Please design the discharge half of a twin-rotor fan body, 500,000 a year. Datum: the joint face and the axis; sizes in mm, angles anticlockwise from the right, seen from the open face with the mounts on top.

The body is 40 square and 26 long, with four 3.5 holes on a 32 square at the open face. Rubber mounts in the two upper holes have 3.3 thick tails that reach down to height 4.5. The rotor's tips run at radius 18.35, from height 10 to 23. The motor's bearing tube is 8.6 in diameter and starts at height 2. Four 1 mm wires must leave at 147°. Their plug, 7.8 x 3.2, passes through the motor base under the circuit board, which is 23.2 in diameter and 0.8 thick, lies at height 4.2 and has a notch in its edge at 327°. The shaft's clip, 4.5 across, lies just under the tube and slips on from the side.

The inlet half is offered up 14° clockwise of square and twisted anticlockwise until square. It brings two lugs, 1.95 thick with a rib to 2.35, out to radius 22.75, at 30° to 48° and opposite. It also has a spigot of radius 19.3, 0.6 high, a 0.5 high detent tooth at 305°, radius 21.9, and a 1.4 high key outside radius 20.6, from 117° to 140°.

The joint must hold 50 N lengthwise. Air reaches 70 °C; V-0 plastic.

The pull of 50 N goes through two hooks at opposite corners, 25 N each. Each hook is a ledge 1.7 mm thick that starts at radius 20.7, with its face 2.2 mm beyond the joint. That is 0.15 mm less than the lug's rib needs, so the twist ends in a firm squeeze. With the load 1.3 mm from the root and spread over about 2.5 mm of it, the ledge sees about 27 MPa from the pull.

The squeeze can load it more. Pressed down by 0.15 mm, the rib's crest is flattened over about 0.5 x 2.7 mm; at some 100 MPa that takes up to 140 N, or 150 MPa in the ledge if nothing else gives. So the first mouldings must be twisted home and kept at 70 °C, to show that no ledge cracks. If one does, the hook's face moves out to 2.3 mm, which leaves a squeeze of 0.05 mm and, in a ledge then only 1.6 mm thick, about 58 MPa.

PBT-GF30 V0 carries the pull easily, and injection moulding over the bearing tube gives duct, motor base and hooks in one piece. The hooks are undercut, so a lifter forms each one.

A middle flange 6.4 mm thick backs the hooks. It has recesses for spigot, tooth and key; the key's recess is longer than the key, to let it sweep through the twist. Holes of 3.5 mm in the same flange take the ends of the mounts' tails. The bore opens by 0.6° toward the discharge, for the mould's core.

CAD program (CadQuery, mm):

```python
"""Outlet frame. It is built as its mirror image and mirrored in the last step, so an angle a in this program is 180° - a in the brief."""

import cadquery as cq
from math import cos, radians, sin, tan

SIZE, CORNER, HOLE, HOLE_PITCH = 40, 4, 3.5, 32
OUTLET_L = 26
FLANGE = 5
DUCT_R, REACH = 20.2, 28  # outside of the duct; a radius that clears the corners
BORE_R, MOUTH_R, MOUTH_L, THIN = 18.7, 20, 2.5, 0.85  # bore at the joint, flared mouth, least wall
DRAFT, LEAN = tan(radians(0.6)), 0.15  # flanges thin by LEAN toward their corners
SKIN = 0.04  # a wall stands so much proud under a vane, and a root's fillet starts so much inside it
OUTLET_FLAT = 18
SIDE_FLAT = 16
RING_RIB_R, RING_RIB_W, RING_RIB_SPAN = 21.3, 1.3, 27
OUTLET_RING_RIBS = (15.9,)
RIB_AT = 12
RIB_TOP = 19.7
RIB_W = 1
RIB_ROUND = 0.5  # at the root of each long rib, toward the corner
SEAM_AT, SEAM_W, SEAM_DEEP = 10, 0.6, 0.25
MID_FLANGE = 6.4
KEY_H = 1.4
KEY_R = 20.6
KEY_SEAT = (39, 76)
HOOK_AT, HOOK_L, HOOK_ROUND = 13, 3.9, 1
HOOK_R = 20.7
HOOK_WALL_R = 23
HOOK_GAP = 2.2
PLAY = 0.25
SPIGOT_R, SPIGOT_H, SPIGOT_CLEAR = 19.3, 0.6, 6  # centres the frames, and keeps so many degrees clear of the leads
TOOTH_ANGLE = 235
TOOTH_R = 21.9
TOOTH_W = 1.6
TOOTH_H = 0.5
BASE_R, RIM_R, BASE_GAP, RIM_TOP, RIM_KEY_R = 12.75, 11.8, 0.3, 5.8, 0.7
POCKET_R, FLOOR_Z, FLOOR_TOP, FLOOR_ROUND, LEDGE_R, BOSS_R, BOSS_TOP = 5.4, 2, 3.2, 0.7, 6.4, 5.2, 8.5
VANES, VANE_H, VANE_W, VANE_EDGE, VANE_ANGLE, VANE_ROUND = 7, 4, 1.6, 0.5, 45, 0.7
WIRE_VANE_H, WIRE_VANE_W, WIRE_ANGLE, GROOVE = 5, 4, 33, 2.2
WINDOW = (7, 10.6, 8.2)  # from, to, width: the plug of the finished lead passes through it
PINCH, PINCH_BEAD, PINCH_AT = 1.7, 1.2, (20, 22)  # two pairs of beads grip the lead where it leaves the frame
TUBE_D = 8.6
TUBE_L = 15.5
TUBE_GROOVE = (3.8, 4.8)
TUBE_GROOVE_D = 7.8
BOARD_Z = 4.2
HALF = SIZE / 2
VANE_ANGLES = [WIRE_ANGLE + k * 360 / VANES for k in range(1, VANES)]
VANE_BACK = -VANE_H * tan(radians(VANE_ANGLE)) - VANE_EDGE / 2
ON_FLOOR = (True, True, False)
Z_AXIS = ((0, 0, 0), (0, 0, 1))


def polar(r, angle):
    return r * cos(radians(angle)), r * sin(radians(angle))


def turned(*profile):
    """A round body from its (radius, z) outline."""
    return cq.Workplane("XZ").polyline(profile).close().revolve(360, (0, 0, 0), (0, 1, 0))


def arc_of(start, end, *profile):
    """Part of a round body, between two angles."""
    body = cq.Workplane("XZ").polyline(profile).close().revolve(end - start, (0, 0, 0), (0, 1, 0))
    return body.rotate(*Z_AXIS, start)


def square(z0, z1):
    """The frame's rounded square, from z0 to z1."""
    return cq.Workplane("XY", origin=(0, 0, z0)).rect(SIZE, SIZE).extrude(z1 - z0).edges("|Z").fillet(CORNER)


def prism(x0, x1, y0, y1, z0, z1, r=BORE_R + 1):
    """A block inside the frame's square, less what lies inside radius r."""
    return (
        cq.Workplane("XY")
        .box(x1 - x0, y1 - y0, z1 - z0, centered=False)
        .translate((x0, y0, z0))
        .intersect(square(z0, z1))
        .cut(cq.Workplane("XY", origin=(0, 0, z0)).circle(r).extrude(z1 - z0))
    )


def ear(z0, z1):
    """The middle flange; its back leans for the side slides."""
    return square(z0, z1 + 1).intersect(
        turned((0, z0 - 1), (REACH, z0 - 1), (REACH, z1 - LEAN), (BORE_R, z1), (0, z1))
    )


def long_rib(side, at, z0, z1):
    """A rib along the duct, on the side that faces angle `side`, `at` from its middle; the acute corner at its root is rounded."""
    section = [
        (15, at - RIB_W / 2 - 0.1),
        (RIB_TOP, at - RIB_W / 2),
        (RIB_TOP, at + RIB_W / 2),
        (15, at + RIB_W / 2 + 0.1),
    ]
    rib = (
        cq.Workplane("XY", origin=(0, 0, z0))
        .circle(DUCT_R - SKIN)
        .extrude(z1 - z0)
        .union(cq.Workplane("XY", origin=(0, 0, z0)).polyline(section).close().extrude(z1 - z0))
    )
    rib = rib.edges("|Z").edges(">Y" if at > 0 else "<Y").fillet(RIB_ROUND)
    # only the rib and the strip of duct beside it
    strip = (
        cq.Workplane("XY")
        .box(HALF, 4 * RIB_W, z1 - z0, centered=False)
        .translate((0, at - 2 * RIB_W, z0))
    )
    return rib.intersect(strip).rotate(*Z_AXIS, side)


def strut(*section):
    """From the motor base to the duct along x, with this (y, z) section."""
    return cq.Workplane("YZ", origin=(RIM_R, 0, 0)).polyline(section).close().extrude(BORE_R + 0.4 - RIM_R)


def beside_vane(foot, head, side):
    """The air over (side 1) or under (side -1) a vane's face, which runs from (y, z) foot to head; it is rounded where the face meets base and duct."""
    near, far, taper = BASE_R - side * SKIN, BORE_R + side * SKIN, side * (VANE_H + 2) * DRAFT
    face = cq.Plane(
        origin=(0, foot[0], foot[1]),
        xDir=(1, 0, 0),
        normal=(0, side * (head[1] - foot[1]), side * (foot[0] - head[0])),
    )
    return (
        arc_of(-45, 45, (near, -1), (far, -1), (far + taper, VANE_H + 1), (near - taper, VANE_H + 1))
        .intersect(cq.Workplane(face).rect(4 * REACH, 4 * REACH).extrude(2 * REACH))
        .edges("%ELLIPSE")
        .fillet(VANE_ROUND)
    )


def under_vane():
    """The room under a leaning vane, drafted toward the joint."""
    foot, head = (-VANE_W / 2, 0), (VANE_BACK, VANE_H - VANE_EDGE)
    return strut((VANE_BACK - VANE_EDGE / 2, 0), (0, 0), (0, head[1]), head).intersect(beside_vane(foot, head, -1))


def vane():
    """Half a slim vane, set to the swirl, with a fillet at both roots; the other frame's half carries it on."""
    foot, head, flare = (VANE_W / 2, 0), (VANE_BACK + VANE_EDGE + 0.1, VANE_H), 2 * VANE_ROUND
    block = strut(
        (VANE_BACK - VANE_EDGE / 2, 0),
        (foot[0] + flare, 0),
        (head[0] + flare, VANE_H),
        (VANE_BACK + 0.05, VANE_H),
        (VANE_BACK, VANE_H - VANE_EDGE),
    )
    return block.cut(under_vane()).cut(beside_vane(foot, head, 1)).mirror("XZ")


def wire_vane():
    w = WIRE_VANE_W / 2
    return strut(
        (-w, 0), (w, 0), (w - 0.1, GROOVE + 0.6), (THIN + 0.1 - w, WIRE_VANE_H), (0.1 - w, WIRE_VANE_H)
    ).mirror("XZ")


def wire_groove():
    beads = [(r, side * (PINCH + PINCH_BEAD) / 2) for r in PINCH_AT for side in (-1, 1)]
    return (
        cq.Workplane("XY")
        .box(REACH - RIM_R, GROOVE, GROOVE + 0.05, centered=(False, True, False))
        .translate((RIM_R - 1, 0, -0.05))
        .cut(
            cq.Workplane("XY", origin=(0, 0, -0.05))
            .pushPoints(beads)
            .circle(PINCH_BEAD / 2)
            .extrude(GROOVE + 0.05)
        )
        .rotate(*Z_AXIS, WIRE_ANGLE)
    )


def tube_room():
    """What the bearing tube fills in the motor base."""
    a, b = TUBE_GROOVE
    return turned(
        (0, 0), (TUBE_D / 2, 0), (TUBE_D / 2, a), (TUBE_GROOVE_D / 2, a),
        (TUBE_GROOVE_D / 2, b), (TUBE_D / 2, b), (TUBE_D / 2, TUBE_L), (0, TUBE_L),
    )


def motor_base():
    """A thick floor with a pocket for the clip, a rim, a ledge for the board and a boss round the tube; the rim's foot is rounded"""
    base = turned(
        (POCKET_R + 0.05, BASE_GAP), (BASE_R, BASE_GAP), (BASE_R - 0.07, RIM_TOP), (RIM_R + 0.05, RIM_TOP),
        (RIM_R, FLOOR_TOP), (LEDGE_R, FLOOR_TOP), (LEDGE_R, BOARD_Z), (BOSS_R, BOARD_Z),
        (BOSS_R - 0.05, BOSS_TOP), (0, BOSS_TOP), (0, FLOOR_Z), (POCKET_R, FLOOR_Z),
    )
    return base.edges("%CIRCLE").filter(lambda e: abs(e.radius() - RIM_R) < 0.01).fillet(FLOOR_ROUND)


def bore(length):
    """The air passage: drafted, its mouth flared into the corners."""
    throat = length - MOUTH_L
    return turned(
        (0, 0), (BORE_R, 0), (BORE_R + throat * DRAFT, throat), (MOUTH_R, length), (0, length)
    ).intersect(cq.Workplane("XY").box(SIZE - 2 * THIN, SIZE - 2 * THIN, length, centered=ON_FLOOR))


def corner_holes(z, depth):
    return (
        cq.Workplane("XY", origin=(0, 0, z))
        .rarray(HOLE_PITCH, HOLE_PITCH, 2, 2)
        .circle(HOLE / 2)
        .extrude(depth)
    )


def housing(length, flat, ring_ribs, middle):
    """The duct with its motor base and vanes, with the leads leaving toward +x; `middle` holds the frame's own flange and ribs."""
    # duct and end flange
    frame = turned(
        (0, 0), (DUCT_R, 0), (DUCT_R, length - FLANGE), (REACH, length - FLANGE + LEAN), (REACH, length), (0, length)
    )
    # flats on the four sides
    frame = frame.union(cq.Workplane("XY").box(flat, SIZE, length, centered=ON_FLOOR))
    frame = frame.union(cq.Workplane("XY").box(SIZE, SIDE_FLAT, length, centered=ON_FLOOR))
    # ring ribs, left open where the mounts' tails lie
    for z in ring_ribs:
        ring = (
            cq.Workplane("XY")
            .box(RING_RIB_SPAN, 2 * REACH, RING_RIB_W)
            .union(cq.Workplane("XY").box(2 * REACH, RING_RIB_SPAN, RING_RIB_W))
            .intersect(cq.Workplane("XY").cylinder(RING_RIB_W, RING_RIB_R))
        )
        frame = frame.union(ring.translate((0, 0, z)))
    frame = frame.intersect(square(0, length))
    for part in middle:
        frame = frame.union(part)
    frame = frame.cut(bore(length))
    # seam across the sides of the end flange
    seam = (
        cq.Workplane("XY", origin=(0, 0, length - FLANGE))
        .polyline([(HALF, SEAM_AT - SEAM_W / 2), (HALF, SEAM_AT + SEAM_W / 2), (HALF - SEAM_DEEP, SEAM_AT)])
        .close()
        .extrude(FLANGE)
    )
    frame = frame.cut(seam).cut(seam.rotate(*Z_AXIS, 180))
    # mounting holes
    frame = frame.cut(corner_holes(length - FLANGE, FLANGE))
    frame = frame.union(motor_base()).cut(tube_room().translate((0, 0, FLOOR_Z)))
    # a key in the rim turns the board's pads over the window
    frame = frame.union(
        cq.Workplane("XY", origin=(*polar(RIM_R, WIRE_ANGLE + 180), FLOOR_TOP))
        .circle(RIM_KEY_R)
        .extrude(RIM_TOP - FLOOR_TOP)
    )
    frame = frame.union(wire_vane().rotate(*Z_AXIS, WIRE_ANGLE))
    blade = vane()
    for angle in VANE_ANGLES:
        frame = frame.union(blade.rotate(*Z_AXIS, angle))
    return frame.cut(wire_groove()).cut(wire_window())


def wire_window():
    """The opening in the base's floor under the board's wire pads."""
    near, far, width = WINDOW
    return (
        cq.Workplane("XY")
        .polyline([
            (near, -width / 2), (far, -width / 2), (RIM_R - 0.1, -GROOVE / 2),
            (RIM_R - 0.1, GROOVE / 2), (far, width / 2), (near, width / 2),
        ])
        .close()
        .extrude(FLOOR_TOP, taper=1)
        .faces(">Z")
        .wires()
        .toPending()
        .extrude(FLOOR_ROUND, taper=5)  # through the rim's fillet, where steel shuts on steel
        .rotate(*Z_AXIS, WIRE_ANGLE)
    )


def make_outlet_frame():
    middle = [ear(0, MID_FLANGE)]
    middle += [
        long_rib(side + turn, at, 1, OUTLET_L - 1)
        for side, at in ((0, RIB_AT), (90, -RIB_AT), (90, RIB_AT))
        for turn in (0, 180)
    ]
    frame = housing(OUTLET_L, OUTLET_FLAT, OUTLET_RING_RIBS, middle)

    blocks = square(-HOOK_L, MID_FLANGE).faces(">Z").edges().fillet(HOOK_ROUND)
    corner = (-HALF, -HOOK_AT, HOOK_AT, HALF)
    wall = prism(*corner, -HOOK_GAP, 0, HOOK_WALL_R)
    hook = prism(*corner, -HOOK_L, -HOOK_GAP, HOOK_R)
    back = prism(*corner, 0, MID_FLANGE).cut(blocks)
    slot = prism(-9.5, -6.4, 0, HALF, 0, 1.2, KEY_R - PLAY)
    steps = [
        [(-OUTLET_FLAT / 2, HALF), (-HOOK_AT, HALF), (-HOOK_AT, HALF - 0.4)],
        [(-HALF, OUTLET_FLAT / 2), (0.4 - HALF, HOOK_AT), (-HALF, HOOK_AT)],
    ]
    for turn in (0, 180):
        # hook block at two opposite corners, rounded at its back
        frame = frame.union(wall.rotate(*Z_AXIS, turn)).union(hook.rotate(*Z_AXIS, turn))
        frame = frame.cut(back.rotate(*Z_AXIS, turn))
        # slot in the joint face's upper edge, and its like in the lower
        frame = frame.cut(slot.rotate(*Z_AXIS, turn))
        # the flange steps down beside each block
        for step in steps:
            frame = frame.cut(
                cq.Workplane("XY").polyline(step).close().extrude(MID_FLANGE).rotate(*Z_AXIS, turn)
            )
    # holes that take the mounts' tails
    frame = frame.cut(corner_holes(0, MID_FLANGE))
    for seat in joint_seats():
        frame = frame.cut(seat)
    # pocket under the leads
    frame = frame.cut(cq.Workplane("XY", origin=(HALF, 10.5, 4.2)).box(1.6, 2, 1.6))
    return frame.mirror("YZ")


def joint_seats():
    """What the inlet frame's key, detent tooth and spigot lie in."""
    key_in, key_deep = KEY_R - PLAY, KEY_H + PLAY
    key = arc_of(*KEY_SEAT, (key_in, 0), (REACH, 0), (REACH, key_deep), (key_in, key_deep))
    side = TOOTH_W + 2 * PLAY
    tooth = (
        cq.Workplane("XY")
        .box(side, side, TOOTH_H + PLAY, centered=False)
        .translate((TOOTH_R - side / 2, TOOTH_W / 2 - side, 0))
        .rotate(*Z_AXIS, TOOTH_ANGLE)
    )
    inside, deep = BORE_R - PLAY, SPIGOT_H + 0.15
    spigot = arc_of(
        WIRE_ANGLE + SPIGOT_CLEAR, WIRE_ANGLE + 360 - SPIGOT_CLEAR,
        (inside, 0), (SPIGOT_R, 0), (SPIGOT_R, deep), (inside, deep),
    )
    return [key, tooth, spigot]


result = make_outlet_frame()
```
